- Keeps a 1.36 kg steel-footed ornament from scratching a polished desktop.
- It goes under a flat steel disc, 122 mm across, whose lower edge is rounded by 1 mm. Datum: the disc's centre.
- A countersunk screw head, 11.2 mm across and flush with the disc, sits at the centre and must be hidden.
- The pad's edge is the line the ornament tips about, so it must reach at least 50 mm from the centre all round.
- It should not show from above.
- It is fitted last, by hand. Indoors and dry.
- 2,000 a year, in a few batches.

Felt 1 mm thick is soft enough for polished wood, and the load is tiny: 13.4 N over 10,900 mm² is about 1.2 kPa. Self-adhesive sheet needs no separate glue at the last step.

The pad is a plain disc 118 mm across. That lies 1 mm inside the flat part of the steel, so the edge sticks down fully and stays out of sight. It puts the tipping line 59 mm out, well past the 50 mm asked. With no hole in the middle, it covers the screw head. A steel-rule die cuts this outline in one stroke and costs little for a few batches a year.

CAD program (CadQuery, mm):

```python
"""Pad."""

import cadquery as cq

pad_d, pad_t = 118, 1

result = cq.Workplane("XY").circle(pad_d / 2).extrude(pad_t)
```
